The bottom wall of a tall light panel is only 1 mm steel, yet it must hold the panel upright on its base. This part backs up that wall from below. Measure from its centre.

- Above: the wall's flat area, 65 mm front to back and over 250 mm long, to which the part is permanently joined.
- Below: a flat seat 65 mm wide.
- Four M6 screws pass up through it at x ±90, y ±18 mm into nuts in the wall.
- An earth stud is pressed into the wall at x −115, y 0 after joining, and the press tool must reach it from below.
- Load: an 18 N push at the top, 952 mm up, gives 17 N·m across the short direction.
- Quantity: 3,000 a year.

The wall needs bending stiffness, which grows with the cube of thickness. A 3 mm plate is 27 times as stiff as the 1 mm wall, and it still spot-welds to it. S235 suits both the welding and the powder coat that follows.

I make it 250 x 62 mm. That stays inside the 65 mm flats above and below, so no edge rides up on a bend, and it reaches 13 mm beyond each row of screws to resist the tipping moment. The corners are R5.

Five 7 mm holes do the rest. Four clear the M6 screws, and the fifth lets the press reach the earth stud. With one hole size and no bends, the part is a plain laser blank, tumbled to take off the burr.

CAD program (CadQuery, mm):

```python
"""Foot plate."""

import cadquery as cq

M6_CLEAR = 7
FOOT, FOOT_CORNER = (250, 62, 3), 5  # stiffener under the bottom wall
BOLTS = [(x, y) for x in (-90, 90) for y in (-18, 18)]
SHELL_EARTH = (-115, 0)

result = (
    cq.Workplane("XY")
    .box(*FOOT, centered=(True, True, False))
    .edges("|Z")
    .fillet(FOOT_CORNER)
    .faces("<Z")
    .workplane(origin=(0, 0, 0), invert=True)
    .pushPoints([*BOLTS, SHELL_EARTH])  # the last lets the press reach the earth stud
    .circle(M6_CLEAR / 2)
    .cutThruAll()
)
```
